Where the row of flaps ends, an aircraft wing's upper and lower skins would gape open beside the moving flap. This part closes that end and holds the skins apart.

Datum: the wing's leading edge and middle plane; distances run square to the edge.

- The outer surfaces are straight here: 30.9 mm from the middle plane at 295 mm aft, and 1.05 mm at the trailing edge, 565.6 mm aft. The skins are 1 mm aluminium.
- The rear spar's flanges reach 354 mm aft along both skins.
- The flap passes 3 mm from the skins' cut edge, so nothing may stand beyond that edge.
- Air pressure up to 3 kPa; rain.
- Eight a year, for both ends of the row on either wing.

Both skins are straight behind the spar, so the closure is a flat plate with four straight sides. I cut it by laser from 3 mm 6061-T6. The thickness gives the glue an edge to hold without a folded flange, and nothing reaches into the flap's gap.

The plate starts 360 mm aft, 6 mm clear of the spar's flanges, and is 45 mm high there. It ends 16 mm ahead of the trailing edge, where 3.4 mm of height is left; further back it would run out to a point. The long edges lie 1.12 mm inside the outer surface, for the skin and a 0.12 mm glue line.

It carries only local air pressure, so it needs no holes or screws. The shape is symmetric about the middle plane, and one plate fits all four places.

CAD program (CadQuery, mm):

```python
"""Closing rib."""

import math
import cadquery as cq

UP, DOWN = 1, -1
BOND = 0.12  # glue line
CHORD = 610
SWEEP = 22
SKIN = 1.0
NOSE_RUN = ((0, 1.5), (11, 45), (0, 1.5), (35, 26), (0, 15), (90, 13), (0, 33))  # (radius, angle) or (0, length)
FRONT_SLOPE, TAIL_SLOPE, TAIL_EDGE = 6, 6.3, 1.05
REAR_SPAR = 330
RIB = 3
sin, cos, tan = (lambda a, f=f: f(math.radians(a)) for f in (math.sin, math.cos, math.tan))
WIDTH = CHORD * cos(SWEEP)


def spaced(a, b, count):
    return [a + (b - a) * k / count for k in range(count + 1)]


def crown_and_tail():
    """The aerofoil's run goes on with one long arc and a flat tail, which end at the trailing edge."""
    n, z, _ = walk(NOSE_RUN, 0)[-1]
    along, down = sin(FRONT_SLOPE) + sin(TAIL_SLOPE), cos(FRONT_SLOPE) - cos(TAIL_SLOPE)
    radius = ((WIDTH - n) * tan(TAIL_SLOPE) - z + TAIL_EDGE) / (along * tan(TAIL_SLOPE) - down)
    return (radius, FRONT_SLOPE + TAIL_SLOPE), (0, (WIDTH - n - radius * along) / cos(TAIL_SLOPE))


def walk(run, depth, steps=1):
    """Points (n, z, heading) along a run of flats and arcs, depth under its surface."""
    points = [(depth, 0, 90)]
    for radius, size in run:
        n, z, heading = points[-1]
        for share in spaced(0, size, steps)[1:]:
            r, a = radius - depth, heading - share
            points.append((n + r * (sin(heading) - sin(a)), z + r * (cos(a) - cos(heading)), a) if radius else (n + share * cos(heading), z + share * sin(heading), heading))
    return points


AEROFOIL = NOSE_RUN + crown_and_tail()


def half(n, depth=0):
    """Half the outer wing's thickness, n behind the leading edge."""
    points = walk(AEROFOIL, depth, 100)
    a, b = next(((a, b) for a, b in zip(points, points[1:]) if b[0] >= n > a[0]), points[-2:])
    return a[1] + (b[1] - a[1]) * (n - a[0]) / (b[0] - a[0])


rib = (
    cq.Workplane("XY")
    .polyline([(n, side * half(n, SKIN + BOND)) for n, side in ((REAR_SPAR + 30, DOWN), (WIDTH - 16, DOWN), (WIDTH - 16, UP), (REAR_SPAR + 30, UP))])
    .close()
    .extrude(RIB / 2, both=True)
)

result = rib
```
